The 55 kg battery of a cleaning robot stands on a 4 mm steel floor plate. Straps hold it down and lengthwise; something must keep it from sliding sideways.

1. The pack is 480 mm wide and 320 long, with upright sides. It is lowered in from above.
2. Two stops act on each side, 80 mm ahead of and behind the pack's middle.
3. Take a sideways knock of 1 g, carried by the two stops on one side: 270 N each.
4. A water tank's wall stands 26 mm from the pack's side and can bulge 4 mm toward it.
5. The bay gets damp.
6. Production needs 1,200 stops a year.

Between pack and bulging tank there are only 22 mm, so a flat upright plate does the job and an angle with a foot would only take up room. It is 5 mm S235, laser-cut, welded to the floor and powder-coated with it.

The plate is 50 mm long at its foot and 30 high. Even if the pack pushes at the very top, the foot sees 270 × 30 / (50 × 5² / 6) ≈ 39 MPa. The ends slope in by 5 mm and the top corners have an 8 mm radius, so no sharp point faces the pack as it comes down.

A tab 30 mm wide and 2.5 deep sits in a slot of the floor. It sets the stop's place, 1 mm clear of the pack, without a jig. The weld runs along the outer face only, since a bead on the pack's side would not fit into that 1 mm. With a 3 mm throat over the 50 mm it sees 270 × 30 / (50 × 3² / 6) = 108 MPa, well under the 235 MPa at which the steel yields.

CAD program (build123d, mm):

```python
"""Battery stop. z is the height above the ground, with the floor plate's top at 320; y = 0 is the stop's middle."""

import math
from build123d import *

SIDES = (-1, 1)
X, Y, Z = Vector(1, 0, 0), Vector(0, 1, 0), Vector(0, 0, 1)
CUT = Mode.SUBTRACT
FLOOR = 320
PLATE = 4
LUG = 5
UNDER = FLOOR - PLATE
TAB = (30, 2.5)
PIN_HOLE = 10.3
FLOAT = 30
BATTERY_STOP = (50, 30)
TIES = {"stern": ("Rail-1", (-248, 1090, 196), -Y), "arch": ("Rail-1", (-248, 985, 196), -Y), "stand": ("Console stand-1", (-64, 1232, 1090), Z),
        "mast": ("Bulkhead-1", (50, 237, 985), Z), "sonar loop": ("Bulkhead-1", (255, 237, 720), Z), "speaker loop": ("Bulkhead-1", (-125, 237, 700), -X),
        "camera loop": ("Bulkhead-1", (-140, 237, 830), -Z), "carrier middle": ("Bumper carrier-1", (-55, 110, 205), Y),
        **{f"riser {k}": ("Bulkhead-1", (205, 236, z), Z) for k, z in enumerate((385, 470, 579, 700), 1)},
        "gallows": ("Gallows-1", (-21, 398, 430), Z), "battery": ("Floor plate-1", (240, 380, 330), -Y),
        **{f"shelf {k}": ("Rear beam-1", (x, 1160, 241), -X) for k, x in enumerate((195, 80, -35, -150), 1)},
        **{f"flank {k}": ("Rail-1", (-246, y, z), -Y) for k, (y, z) in enumerate(((1060, 270), (950, 301), (820, 301), (680, 290), (540, 280), (400, 280), (260, 280)), 1)}}
for k, s in enumerate(SIDES, 1):
    TIES |= {f"carrier {k}": ("Bumper carrier-1", (s * 110, 152, 205), X),
             f"rail {k}": (f"Rail-{k}", (s * 248, 895, 285), -Y), f"brush {k}": ("Floor plate-1", (s * 106, 380, 325), Y),
             f"under {k}": (f"Actuator hanger-{k}", (s * 22, 835, 295), -Y), f"over {k}": ("Floor plate-1", (s * 44, 595, 327), -Y),
             f"middle {k}": ("Floor plate-1", (s * 50, 505, 327), -Y), f"strip {k}": ("Floor plate-1", (s * 50, 435, 327), -Y),
             **{f"frame {name} {k}": (f"Side frame-{k}", (s * 305 - 2, y, 554), -Y) for name, y in (("rear", 590), ("middle", 480), ("front", 370))}}


def spot(place, *point):
    """Where a point of a piece lies once the piece is placed."""
    return (place * Pos(*point)).position


def outline(corners):
    """A face from corners (u, v) or (u, v, radius)."""
    face = Face(Wire.make_polygon([c[:2] for c in corners]))
    for c in corners:
        if len(c) > 2 and c[2]:
            face = face.fillet_2d(c[2], [min(face.vertices(), key=lambda v: math.hypot(v.X - c[0], v.Y - c[1]))])
    return face if face.normal_at().Z > 0 else -face


def symmetric(half):
    return [*half, *((-c[0], *c[1:]) for c in half[::-1] if c[0])]


def oblong(width, height, radius=0, centre=(0, 0)):
    return [(centre[0] + a * width / 2, centre[1] + b * height / 2, radius) for a, b in ((-1, -1), (1, -1), (1, 1), (-1, 1))]


def slab(corners, start, end, plane=Plane.XY, mode=Mode.ADD):
    """Extrudes an outline from start to end above a plane."""
    face = outline(corners) if isinstance(corners, list) else corners
    extrude(plane.offset(start) * face, amount=end - start, dir=plane.z_dir, mode=mode)


def rounds(diameter, centres, start, end, plane=Plane.XY, mode=Mode.ADD):
    """Extrudes circles from start to end above a plane."""
    add([plane * Solid.make_cylinder(diameter / 2, end - start, Plane((u, v, start))) for u, v in centres], mode=mode)


def holes(diameter, centres, start=-2000, end=2000, plane=Plane.XY):
    rounds(diameter, centres, start, end, plane, CUT)


def slot(length, width, centre=(0, 0)):
    with BuildSketch() as sketch, Locations(centre):
        SlotOverall(length, width)
    return sketch.sketch


def tie_slots(piece, plane, start, end, place=Location()):
    """A pair of slots, with a bridge between them, under each cable tie on that piece."""
    for on, point, along in TIES.values():
        if on == piece:
            middle, ahead = (plane.to_local_coords(spot(place.inverse(), Vector(point) + along * k)) for k in (0, 1))
            turn = Pos(middle.X, middle.Y) * Rot(0, 0, math.degrees(math.atan2(ahead.Y - middle.Y, ahead.X - middle.X)))
            slab(Sketch([turn * slot(12, 5, (0, s * 5.5)).face() for s in SIDES]), start, end, plane, CUT)


ACROSS = Plane.YZ  # u is y, v is z, heights are x


def lug(corners, *bores, ties=None, slotted=None, tabs=(0, ()), seat=UNDER):
    """A flat lug, drawn as seen from the side: (diameter, centres), ..."""
    with BuildPart() as plate:
        slab(corners, 0, LUG, ACROSS)
        for y in tabs[1]:
            slab(oblong(TAB[0], 2 * TAB[1], 0, (y, seat)), 0, LUG, ACROSS)
        for diameter, centres in bores:
            holes(diameter, centres, plane=ACROSS)
        tie_slots(ties, ACROSS, 0, LUG)
        if slotted:  # for other lugs; the battery stop has no slot
            slab(slotted * slot(PIN_HOLE + FLOAT, PIN_HOLE, (FLOAT / 2, 0)), 0, LUG, ACROSS, CUT)
    return plate.part


length, height = BATTERY_STOP

result = lug(symmetric([(length / 2, FLOOR), (length / 2 - 5, FLOOR + height, 8)]), tabs=(0, (0,)), seat=FLOOR)
```
